In the gear train that shifts a wire drum sideways, an intermediate shaft turns at 457 rpm on a fixed steel stud and reverses two or three times a minute. This part is to carry the driven steel wheel, which has a 17 mm bore and must turn with it, and to drive a second wheel of 72 teeth, module 1.5, at 74.25 mm centres. Along the stud, from the first wheel's inner face, that wheel occupies 0 to 12 mm and the second 15 to 27 mm; the stud is 10 mm in diameter between a housing face at -2 mm and a screw head of 16 mm at 28 mm. The second wheel turns a Tr20x2 screw that pushes with 100 N, grease is applied by hand, and 60 sets are built a year.

The centre distance fixes the teeth: 2 x 74.25 / 1.5 - 72 = 27. The load is small. At 20% screw efficiency, 100 N on a 2 mm pitch needs 100 x 2 / (2π x 0.2) = 160 N mm, or about 3 N at the wheel's 54 mm pitch radius.

So the pinion can be its own bearing. I make it of CuSn12 bronze, which runs well on a greased steel stud, and give it a 10.05 mm bore right through. A plain bore could be greased only with the stud out, so a 3 mm grease hole runs inward at 45 degrees from the teeth's face at the screw head, 14 mm off the axis, into the bore. Its mouth lies almost 4 mm outside the screw head and over 2 mm inside the root circle. The pinion is turned from bar, then hobbed; shank and hub are both smaller than the 36.75 mm root circle, so the hob runs out freely.

The wheel is pressed on a 17.04 mm shank against a 22 mm hub. That 0.04 mm of interference carries so little torque without a key. But it also closes the bore under the wheel by 0.03 mm, and by up to 0.05 mm as the thin bronze wall yields, which can take all the clearance on the stud. So the bore is left at 9.8 mm and reamed to 10.05 mm after the wheel is pressed on, which also takes off the burr of the grease hole; the model shows the reamed bore. The hub also sets the first wheel 3 mm behind the teeth, clear of the second wheel.

The pinion is 29.4 mm long on 30 mm of stud, which leaves 0.6 mm of end play. Its shank stands 1.7 mm past the wheel, so bronze touches the housing and the wheel does not.

CAD program (build123d, mm):

```python
"""Idler pinion."""

import math
from build123d import *

MODULE = 1.5
IDLER_TEETH = 27
GEAR_W = 12
FIRST_GEARS, SECOND_GEARS, BACKLASH = 133, 148, 0.1
X, Y, Z = Vector(1, 0, 0), Vector(0, 1, 0), Vector(0, 0, 1)
CUT = Mode.SUBTRACT
WAYS = {"x": X, "y": Y, "z": Z}
VIEWS = {"x": Plane.YZ, "y": Plane.XZ, "z": Plane.XY}  # sketches are (y, z), (x, z) and (x, y)


def sketch_plane(axis, at):
    return Plane(WAYS[axis] * at, VIEWS[axis].x_dir, VIEWS[axis].z_dir)


def outline(corners):
    """A face through the corners (u, v); a third number rounds that corner."""
    points, runs = [Vector(*c[:2]) for c in corners], []
    for k, (corner, here) in enumerate(zip(corners, points)):
        if len(corner) == 2 or not corner[2]:
            runs.append((here,))
            continue
        back, ahead = (points[k - 1] - here).normalized(), (points[(k + 1) % len(points)] - here).normalized()
        half = math.radians(back.get_angle(ahead)) / 2
        leg, rise = corner[2] / math.tan(half), corner[2] / math.sin(half) - corner[2]
        runs.append((here + back * leg, here + (back + ahead).normalized() * rise, here + ahead * leg))
    edges = []
    for run, following in zip(runs, runs[1:] + runs[:1]):
        if len(run) == 3:
            edges.append(Edge.make_three_point_arc(*run))
        if (following[0] - run[-1]).length > 1e-6:
            edges.append(Edge.make_line(run[-1], following[0]))
    return Face(Wire(edges))


def rounds(axis, centres, d, extent, mode=Mode.ADD):
    """A pattern of bosses or holes along an axis."""
    with BuildSketch(sketch_plane(axis, min(extent))) as section:
        with Locations(*centres):
            Circle(d / 2)
    extrude(section.sketch, max(extent) - min(extent), WAYS[axis], mode=mode)


def disc(d, extent, mode=Mode.ADD):
    rounds("z", [(0, 0)], d, extent, mode)


def turned(profile, mode=Mode.ADD):
    """A profile (r, z), revolved about z."""
    with BuildSketch(Plane.XZ) as section:
        add(outline(profile))
    revolve(section.sketch, Axis.Z, mode=mode)


def stepped(start, *steps, lead_in=0.5):
    """A shaft along z: each step is (diameter, where it ends); both ends are chamfered."""
    profile, z = [], start
    for d, end in steps:
        profile += [(d / 2, z), (d / 2, end)]
        z = end
    first, last = profile[0][0], profile[-1][0]
    turned([(0, start), (first - lead_in, start), (first, start + lead_in), *profile[1:-1], (last, z - lead_in), (last - lead_in, z), (0, z)])


def spur_gear(teeth, extent):
    """Involute teeth of 20 degrees about z; one tooth points along x."""
    pitch_r = MODULE * teeth / 2
    base_r, root_r, tip_r = pitch_r * math.cos(math.radians(20)), pitch_r - 1.25 * MODULE, pitch_r + MODULE

    def involute(r):
        angle = math.acos(min(base_r / r, 1))
        return math.tan(angle) - angle

    def flank(tooth, side, r):
        angle = 2 * math.pi * tooth / teeth + side * (math.pi / (2 * teeth) - BACKLASH / (2 * pitch_r) + involute(pitch_r) - involute(r))
        return Vector(r * math.cos(angle), r * math.sin(angle))

    start, edges = max(base_r, root_r), []
    for tooth in range(teeth):
        for side in (-1, 1):
            edges.append(Edge.make_three_point_arc(*[flank(tooth, side, r) for r in (start, pitch_r, tip_r)]))
            if start > root_r:
                edges.append(Edge.make_line(flank(tooth, side, root_r), flank(tooth, side, start)))
        edges.append(Edge.make_line(flank(tooth, -1, tip_r), flank(tooth, 1, tip_r)))
        edges.append(Edge.make_line(flank(tooth, 1, root_r), flank(tooth + 1, -1, root_r)))
    with BuildSketch(Plane.XY.offset(extent[0])) as section:
        add(Face(Wire.combine(edges)[0]))
    extrude(section.sketch, extent[1] - extent[0], Z)


teeth = SECOND_GEARS - FIRST_GEARS
with BuildPart() as pinion:
    spur_gear(IDLER_TEETH, (teeth, teeth + GEAR_W))
    stepped(-1.7, (17.04, GEAR_W), (22, teeth + GEAR_W + 0.7), lead_in=0.25)
    disc(10.05, (-2, 30), CUT)  # left at 9.8, and reamed to this after the wheel is pressed on
    with Locations(Pos(14, 0, teeth + GEAR_W) * Rot(0, 45, 0)):  # grease hole, from the teeth's face into the bore
        Cylinder(3 / 2, 40, mode=CUT)

result = pinion.part
```
